A guide robot's base has a welded steel frame under a sheet-metal deck. Four of these posts hold the deck up at its corners.

- Below: the top of a 5 mm mild steel chassis plate, height 0.
- Above: the underside of a 35 x 35 x 6 mm mild steel cap at height 134 mm. The deck's M6 screw passes through the cap's centre and comes out 1 mm below it.
- The joints at both ends are permanent, and the frame is painted afterwards.
- Load: 800 N straight down on one post, should a visitor put his weight on the deck above it.
- Dry indoor use.
- Eight posts a year.

The post joins two mild steel plates for good, so it is mild steel as well and gets welded. Square tube needs only a saw cut at each end, and its hollow middle leaves room for the tip of the deck screw.

I take 25 x 25 mm tube with a 2 mm wall, cut to 134 mm. On the 35 mm cap it leaves a 5 mm ledge all round for the weld. Strength is no issue: the section has about 166 mm² at the vent hole, so 800 N gives 800 / 166 = 4.8 MPa.

A 4 mm hole through one wall, 25 mm above the foot, vents the tube during welding.

The model, in FreeCAD:

```python
"""Deck post."""

import FreeCAD as App
import Part
from FreeCAD import Vector

DECK_Z = 210
DECK_T = 3
CHASSIS_Z = 62
CHASSIS_T = 5
TUBE = 25
TUBE_WALL = 2
POST_CAP_T = 6


def rounded_bar(side, radius, height):
    """A square bar on the z axis with rounded upright edges."""
    bar = Part.makeBox(side, side, height, Vector(-side / 2, -side / 2, 0))
    uprights = [e for e in bar.Edges if e.BoundBox.ZLength > height / 2]
    return bar.makeFillet(radius, uprights)


CHASSIS_TOP = CHASSIS_Z + CHASSIS_T
UNDER_DECK = DECK_Z - DECK_T
DECK_POST = UNDER_DECK - POST_CAP_T - CHASSIS_TOP
POST_VENT = 4
length = DECK_POST

post = rounded_bar(TUBE, 2 * TUBE_WALL, length)
post = post.cut(rounded_bar(TUBE - 2 * TUBE_WALL, TUBE_WALL, length))
post = post.cut(Part.makeCylinder(POST_VENT / 2, 4, Vector(TUBE / 2, 0, 25), Vector(-1, 0, 0)))

result = post
Part.show(result)
```
